Sections of an underwater vehicle are pushed together on deck, and a guide must bring their electrical connectors into line before the contacts touch. The receiving side is a 6 mm aluminium wall with a 12 mm reamed hole; measured from its outer face, an 8 mm stainless pin, tapered to 4 mm over its last 6 mm, ends 15 mm inside when the joint is closed. Battery cells lie behind the wall, so splashes must not get through the hole. The vehicle uses two guides, 120 a year.

Acetal lets a wet stainless pin slide without grease and cannot scrape metal chips into a battery compartment. The bush is turned from bar.

Its body is 12.08 mm across and presses into the 12 mm hole. A 15 × 2 mm flange stops it on the outer face and takes the push of a badly aimed pin. The 8.6 mm bore leaves 0.6 mm of play before pressing: enough for the pin to enter freely, while the connectors take up the rest. A 1 mm chamfer at the mouth meets the pin's taper.

The bore is blind. Its floor lies 17 mm inside the wall's face, 2 mm beyond the pin's tip, so the hull's own faces stop the joint and not the pin. The closed end, 2 mm thick, keeps splashes away from the cells.

The model, in OpenSCAD:

```openscad
// Guide bush. Pressed into a cap's web, whose outer face lies at x = 0; its closed end keeps splashes from the cells.

$fn = 96;

LEAD = 0.5;  // lead-in chamfer of bores and pilots
GUIDE_D = 8;
GUIDE_BUSH_D = 12;
GUIDE_BUSH_L = 21;
GUIDE_FLANGE = [15, 2];  // diameter, thickness
GUIDE_PLAY = 0.6;
GUIDE_DEPTH = 19;

r = GUIDE_BUSH_D / 2 + 0.04;
bore_r = (GUIDE_D + GUIDE_PLAY) / 2;
flange_d = GUIDE_FLANGE[0];
flange_t = GUIDE_FLANGE[1];
end = flange_t - GUIDE_BUSH_L;
floor_x = flange_t - GUIDE_DEPTH;
mouth = 1;  // chamfer of the bore's mouth

// Half section of the bush, from [r, x] corners.
module section() {
    polygon([
        [0, end],
        [r - LEAD, end],
        [r, end + LEAD],
        [r, 0],
        [flange_d / 2, 0],
        [flange_d / 2, flange_t],
        [bore_r + mouth, flange_t],
        [bore_r, flange_t - mouth],
        [bore_r, floor_x],
        [0, floor_x]
    ]);
}

module bush() {
    rotate([0, 90, 0])
        rotate_extrude()
            section();
}

bush();
```
